At the shoulder of a robot's lower arm, a cast, curved rim guards the front of the cable tray. It needs a replaceable outer skin to take scuffs. Angles run from the arm's rear, up and over to the front; heights from the tray's floor.

- Rim: outside radius 264 mm, 84 high, from 146° to 235°.
- M6 threads in the rim at 180° and 214°, 32 high.
- A cast flank crosses above the rim, its underside 140 mm above the shoulder axis.
- Past 235° cables sweep by; nothing may stand there.
- The arm's cover passes outside at radius 270, from 64 high upward.
- Light knocks only; 600 a year.

The rim already has the strength, so the skin can be thin: 1.52 mm DC01, laser-cut flat with its holes and then rolled to a 264 mm inside radius. Two M6 screws draw it on to the casting, which corrects small errors of rolling.

It is 76 mm wide and starts 1 mm above the tray's floor, so it covers nearly the whole rim. Its outside radius of 265.5 mm leaves more than 4 mm to the cover, and the screw heads sit below the cover's edge.

The band runs from 150° to 234°. The upper end stops about 7 mm under the flank. The lower one ends with the rim, so no sheet edge reaches into the path of the cables. Powder coat finishes it, and once the arm's cover is off, a scuffed band comes away with two screws.

The model, in CadQuery:

```python
"""Shoulder band."""

import math
import cadquery as cq

CLEAR = {3: 3.4, 4: 4.5, 5: 5.5, 6: 6.6, 8: 9, 10: 11, 12: 13.5, 16: 17.5}
UP = (0, 0, 1)


def polar(radius, angle):
    return radius * math.cos(math.radians(angle)), radius * math.sin(math.radians(angle))


def radial(radius, z, angle=90):
    """A face on a round piece's flank, for a cross hole."""
    return cq.Plane(origin=(*polar(radius, angle), z), xDir=UP, normal=(*polar(1, angle), 0))


SHOULDER_GAP = -126
SHOULDER_RING = 264
SHOULDER_BAND, SHOULDER_BAND_SCREWS = (150, 360 + SHOULDER_GAP), (180, 214)  # angles from the arm's rear
BAND_THICK, BAND_WIDE = 1.52, 76


def sector(plane, inner, outer, start, end):
    """Part of a ring, between two angles."""
    middle = (start + end) / 2
    return (
        plane.moveTo(*polar(inner, start))
        .lineTo(*polar(outer, start))
        .threePointArc(polar(outer, middle), polar(outer, end))
        .lineTo(*polar(inner, end))
        .threePointArc(polar(inner, middle), polar(inner, start))
        .close()
    )


radius = SHOULDER_RING
span = SHOULDER_BAND
screws = SHOULDER_BAND_SCREWS

result = sector(cq.Workplane("XY").workplane(offset=1), radius, radius + BAND_THICK, *span).extrude(BAND_WIDE)

for a in screws:
    face = radial(radius + BAND_THICK, BAND_WIDE / 2 - 6, a)
    result = result.cut(cq.Workplane(face).circle(CLEAR[6] / 2).extrude(BAND_THICK + 1, both=True))
```
